We need the middle body of a hobby servo: motor and potentiometer hang below its floor, gears run above. Heights z are from the servo's underside, x from the body's centre.

- Passes a 41.3 × 20.6 mm opening; covers meet it at z 5.7 and 27.
- Motor, x 9.75: 17 mm across, face at z 20.7, boss 4.5 mm, M1.6 threads at y ±5. Its pinion reaches z 24.4 and meshes toward −x.
- Pin 1.5 mm, x 1.2, foot z 21.3. Its gear, radius 7.4, rests at z 22.9.
- Pin 1.5 mm, x 10.2, foot z 25.7. Its gear rests at z 28.2 and is hollow below, radius 3.8.
- Output, x −10.2: bearing bore 6 mm, z 26.1 to 29.1, 130 N sideways; gear radius 8.8.
- Potentiometer under the output: 11 mm square, top z 21.2, ears at z 17 with 1.7 mm screws 14.2 apart, 3 mm shaft upward.
- Four 2 mm screws pass through on 36 × 15.

100,000 a year.

Parts enter from both ends, so this is a tube with a floor across it, moulded in PA6-GF30 and cored from both sides. The glass stiffens the pin and bearing seats. Walls below the 1.2 mm floor are 1.1 mm thick.

The bearing slides on a hollow post of 5.98 mm. At its shoulder 130 N × 1.5 mm gives about 10 MPa, and ribs tie its foot to the walls. The post's bore, 3.3 mm at its narrowest, clears the potentiometer's shaft.

The second pin stands almost over the motor, so a hood of 3.3 mm radius bridges the pinion and carries the pin in a seat 2.5 mm deep. The hood is cut away 7.6 mm round the first pin, so the gear there drops straight past it. Pin seats are 0.015 mm under size for a light press.

Screw holes are narrowest, 2.2 mm, at mid-height, so that both cores draw. A lip 0.8 mm high locates the top cover.

The model, in CadQuery:

```python
"""Middle case."""

from math import radians, tan
import cadquery as cq

LENGTH = 40.8
WIDTH = 20.1
CORNER_R = 1.0
DRAFT = 0.5
RIB_DRAFT = 1.0
EDGE_R = 0.2
LEAD_IN = 0.3
LOWER_SEAM = 5.7
SEAM = 27.0
OUT_X = -10.2
LAST_CENTRES, CENTRES, FIRST_CENTRES = 11.4, 9.0, 8.55  # from the middle pin to the output, the end pin and the motor
MID_X = OUT_X + LAST_CENTRES
END_X, MOTOR_X = MID_X + CENTRES, MID_X + FIRST_CENTRES
WALL = 1.1
COVER_WALL = 1.0
INSIDE_R = 0.3
LIP_T, LIP_H, LIP_PLAY, LIP_BREAK = 0.8, 0.8, 0.05, 8.4
SCREW_PITCH = (36.0, 15.0)
POST_R = 2.0
SCREW_CLEARANCE = 2.2
DECK_Z, DECK_T = 22.6, 1.2
DECK_RIB_W, DECK_RIB_H = 0.9, 2.5
GEAR_ROOM_R = 9.05
HOOD_R, HOOD_ROOF_Z, HOOD_T = 3.3, 24.7, 1.0
HOOD_WINDOW_R = 7.6  # about the middle pin, so that the first gear drops straight past hood and boss
THRUST_D = 3.6  # the bosses that the gears run against
MOTOR_PAD_W, MOTOR_PAD_L = 3.6, 14.4
POST_SHOULDER_D, POST_BORE = 7.0, 3.3
KEY_WALL_L, KEY_WALL_T, POT_BOSS_D = 6.0, 1.0, 3.6
GEAR_GAP = 0.3
WHEEL_1 = (22.9, 23.9)
WHEEL_4 = (26.1, 31.3)
BELL_HUB_Z = 28.2
PIN_D, PIN_GRIP = 1.5, 0.015  # a light press; the blind holes keep them captive
MID_PIN_Z = 21.3
END_PIN_Z = 25.7
BEARING = (6, 10, 3)
LOWER_BEARING_Z = WHEEL_4[0]
RING_RELIEF = 0.15
SEAT_PLAY = 0.02
POST_TOP = LOWER_BEARING_Z + BEARING[2] - RING_RELIEF
MOTOR_Z = 20.7
MOTOR_BOSS = (4.5, 1.2)
MOTOR_SCREW_Y = 5.0
MOTOR_SCREW_HOLE = 1.8
HOOD_BORE = MOTOR_BOSS[0] + 2 * SEAT_PLAY
POT_Z, POT_W, POT_H, POT_PLAY = 21.2, 11.0, 5.0, 0.05
POT_SCREW_PITCH, POT_PILOT, POT_PILOT_DEPTH = 14.2, 1.4, 4.7
EAR_T = 0.8
EAR_Z = POT_Z - POT_H + EAR_T
POT_SCREW_PLACES = [(OUT_X + side * POT_SCREW_PITCH / 2, 0) for side in (1, -1)]


def level(z, x=0.0):
    return cq.Workplane("XY", origin=(x, 0, z))


def lean(height, angle=DRAFT):
    return height * tan(radians(angle))


def section(points, x=0.0):
    """Half a section, as (radius, z), revolved about an upright axis at x."""
    return cq.Workplane("XZ", origin=(x, 0, 0)).polyline(points).close().revolve(360, (0, 0, 0), (0, 1, 0))


def socket(d, mouth, floor, x=0.0, lead=LEAD_IN, draft=0):
    """A blind hole with a lead-in at its mouth."""
    way = 1 if floor > mouth else -1
    return section([(0, mouth), (d / 2 + lead, mouth), (d / 2, mouth + way * lead), (d / 2 - lean(abs(floor - mouth), draft), floor), (0, floor)], x)


def room(mouth, floor, wall, draft=DRAFT):
    """A hollow of the case between its four corner posts, with its inside corners rounded."""
    depth = abs(floor - mouth)
    inset = wall + lean(mouth - LOWER_SEAM)
    a, b = LENGTH / 2 - inset, WIDTH / 2 - inset
    px, py = SCREW_PITCH[0] / 2, SCREW_PITCH[1] / 2
    qx, qy = px - POST_R, py - POST_R
    hollow = (
        level(mouth)
        .moveTo(a, -qy)
        .lineTo(a, qy)
        .lineTo(px, qy)
        .tangentArcPoint((qx, py), relative=False)
        .lineTo(qx, b)
        .lineTo(-qx, b)
        .lineTo(-qx, py)
        .tangentArcPoint((-px, qy), relative=False)
        .lineTo(-a, qy)
        .lineTo(-a, -qy)
        .lineTo(-px, -qy)
        .tangentArcPoint((-qx, -py), relative=False)
        .lineTo(-qx, -b)
        .lineTo(qx, -b)
        .lineTo(qx, -py)
        .tangentArcPoint((px, -qy), relative=False)
        .close()
        .extrude(depth, taper=draft)
    )

    def inside_corner(edge):
        c = edge.Center()
        rising = abs(c.z - mouth - depth / 2) < INSIDE_R
        return rising and (abs(c.x) > px + EDGE_R or abs(c.y) > py + EDGE_R)

    hollow = hollow.edges().filter(inside_corner).fillet(1.5 * INSIDE_R)
    hollow = hollow.faces(">Z").edges().fillet(INSIDE_R)
    if floor < mouth:
        hollow = hollow.mirror("XY", (0, 0, mouth))
    return hollow


def lips(z, inset, breaks):
    """A rim on the seam at z that enters the next piece, with a lead-in; it is broken at the corner posts and by breaks (x, length, width)."""
    inset += lean(abs(z - LOWER_SEAM))
    side, post_r = WIDTH / 2, POST_R + 2 * LIP_PLAY
    ring = (
        level(z)
        .rect(LENGTH - 2 * inset, WIDTH - 2 * inset)
        .extrude(LIP_H)
        .faces(">Z")
        .edges()
        .chamfer(LEAD_IN)
        .cut(level(z).rect(LENGTH - 2 * (inset + LIP_T), WIDTH - 2 * (inset + LIP_T)).extrude(LIP_H))
        .cut(
            level(z)
            .rarray(SCREW_PITCH[0] + side - 2 * post_r, SCREW_PITCH[1] + side - 2 * post_r, 2, 2)
            .rect(side, side)
            .extrude(LIP_H)
        )
    )
    for x, length, width in breaks:
        ring = ring.cut(level(z, x).rect(length, width).extrude(LIP_H))
    return ring


under, rim = DECK_Z - DECK_T, COVER_WALL + LIP_PLAY + LIP_T

# The hood stands over the motor pinion, open toward the first gear, and carries the end pin
window = section([(0, DECK_Z), (HOOD_WINDOW_R, DECK_Z), (HOOD_WINDOW_R + lean(BELL_HUB_Z - DECK_Z), BELL_HUB_Z), (0, BELL_HUB_Z)], MID_X)
hood = (
    level(DECK_Z, END_X)
    .circle(HOOD_R)
    .extrude(HOOD_ROOF_Z + HOOD_T - DECK_Z, taper=RIB_DRAFT)
    .union(level(HOOD_ROOF_Z, END_X).circle(THRUST_D / 2).extrude(BELL_HUB_Z - HOOD_ROOF_Z, taper=DRAFT))
    .cut(window)
)

# Two walls and two bosses key the potentiometer; the bosses take the screws through its ears
pot_room = POT_W + POT_PLAY
pot_mouth = pot_room + 2 * lean(under - EAR_Z)
nest = (
    level(under)
    .moveTo(WALL / 2 - LENGTH / 2, -POT_BOSS_D / 2)
    .lineTo(OUT_X + POT_SCREW_PITCH / 2, -POT_BOSS_D / 2)
    .tangentArcPoint((OUT_X + POT_SCREW_PITCH / 2, POT_BOSS_D / 2), relative=False)
    .lineTo(WALL / 2 - LENGTH / 2, POT_BOSS_D / 2)
    .close()
    .extrude(EAR_Z - under, taper=DRAFT)
    .union(level(under, OUT_X).rect(KEY_WALL_L, pot_room + 2 * KEY_WALL_T).extrude(EAR_Z - under, taper=DRAFT))
    .cut(level(EAR_Z, OUT_X).rect(pot_mouth, pot_mouth).extrude(under - EAR_Z, taper=DRAFT))
    .cut(level(EAR_Z, OUT_X).rect(pot_room + 2 * LEAD_IN, pot_room + 2 * LEAD_IN).extrude(LEAD_IN, taper=45))
)

case = (
    level(LOWER_SEAM)
    .placeSketch(cq.Sketch().rect(LENGTH, WIDTH).vertices().fillet(CORNER_R))
    .extrude(SEAM - LOWER_SEAM, taper=DRAFT)
)

# Motor room below the deck, gear tray above it
case = (
    case.cut(room(LOWER_SEAM, under, WALL))
    .cut(room(SEAM, DECK_Z, rim))
    .cut(level(SEAM, OUT_X).circle(GEAR_ROOM_R).extrude(WHEEL_4[0] - 2 * GEAR_GAP - SEAM))
)

# Lips that locate the top cover, broken where the output gear comes near the walls
case = case.union(lips(SEAM, COVER_WALL + LIP_PLAY, [(OUT_X, LIP_BREAK + 2 * EDGE_R, WIDTH), (OUT_X, WIDTH, LIP_BREAK)]))

# Cross-shaped pad for the motor's face, and the potentiometer's nest
pad_x0, pad_x1 = MID_X - MOTOR_PAD_W / 2, MOTOR_X + MOTOR_PAD_L / 2
pad = (
    level(MOTOR_Z, (pad_x0 + pad_x1) / 2)
    .rect(pad_x1 - pad_x0, MOTOR_PAD_W)
    .extrude(under - MOTOR_Z)
    .edges("|Z")
    .fillet(CORNER_R)
    .union(level(MOTOR_Z, MOTOR_X).circle(HOOD_R).extrude(under - MOTOR_Z))
    .union(level(MOTOR_Z, MOTOR_X).slot2D(MOTOR_PAD_L, MOTOR_PAD_W, 90).extrude(under - MOTOR_Z))
)
case = case.union(pad).union(nest)
for x, _ in POT_SCREW_PLACES:
    case = case.cut(socket(POT_PILOT, EAR_Z, EAR_Z + POT_PILOT_DEPTH, x))

# Hollow post on to which the lower bearing slides, ribbed to the walls
seat_r, shoulder_r = (BEARING[0] - SEAT_PLAY) / 2, POST_SHOULDER_D / 2
post = section([(0, DECK_Z), (shoulder_r + lean(LOWER_BEARING_Z - DECK_Z), DECK_Z), (shoulder_r, LOWER_BEARING_Z), (seat_r, LOWER_BEARING_Z),
                (seat_r, POST_TOP - LEAD_IN), (seat_r - LEAD_IN, POST_TOP), (0, POST_TOP)], OUT_X)
case = (
    case.union(level(DECK_Z, OUT_X).box(DECK_RIB_W, WIDTH - 2 * WALL, DECK_RIB_H, centered=(True, True, False)))
    .union(level(DECK_Z, WALL - LENGTH / 2).box(LENGTH / 2 + OUT_X - WALL, DECK_RIB_W, DECK_RIB_H, centered=(False, True, False)))
    .union(post)
    .cut(socket(POST_BORE + 2 * lean(POST_TOP - under), under, POST_TOP, OUT_X, draft=DRAFT))
)

# Hood, motor pilot and pin seats
case = (
    case.union(hood)
    .cut(socket(HOOD_BORE, MOTOR_Z, HOOD_ROOF_Z, MOTOR_X, draft=DRAFT))
    .union(level(DECK_Z, MID_X).circle(THRUST_D / 2).extrude(WHEEL_1[0] - DECK_Z))
)
for x, mouth, floor in ((MID_X, WHEEL_1[0], MID_PIN_Z), (END_X, BELL_HUB_Z, END_PIN_Z)):
    case = case.cut(socket(PIN_D - PIN_GRIP, mouth, floor, x))

# Screw holes
case = case.cut(
    level(DECK_Z, MOTOR_X)
    .pushPoints([(0, MOTOR_SCREW_Y), (0, -MOTOR_SCREW_Y)])
    .circle(MOTOR_SCREW_HOLE / 2)
    .extrude(MOTOR_Z - DECK_Z)
)
reach = (SEAM - LOWER_SEAM) / 2
waist_r = SCREW_CLEARANCE / 2
end_r = waist_r + lean(reach)
screw_hole = section([(0, LOWER_SEAM), (end_r, LOWER_SEAM), (waist_r, LOWER_SEAM + reach), (end_r, SEAM), (0, SEAM)])
for x in (-SCREW_PITCH[0] / 2, SCREW_PITCH[0] / 2):
    for y in (-SCREW_PITCH[1] / 2, SCREW_PITCH[1] / 2):
        case = case.cut(screw_hole.translate((x, y, 0)))

result = case
```
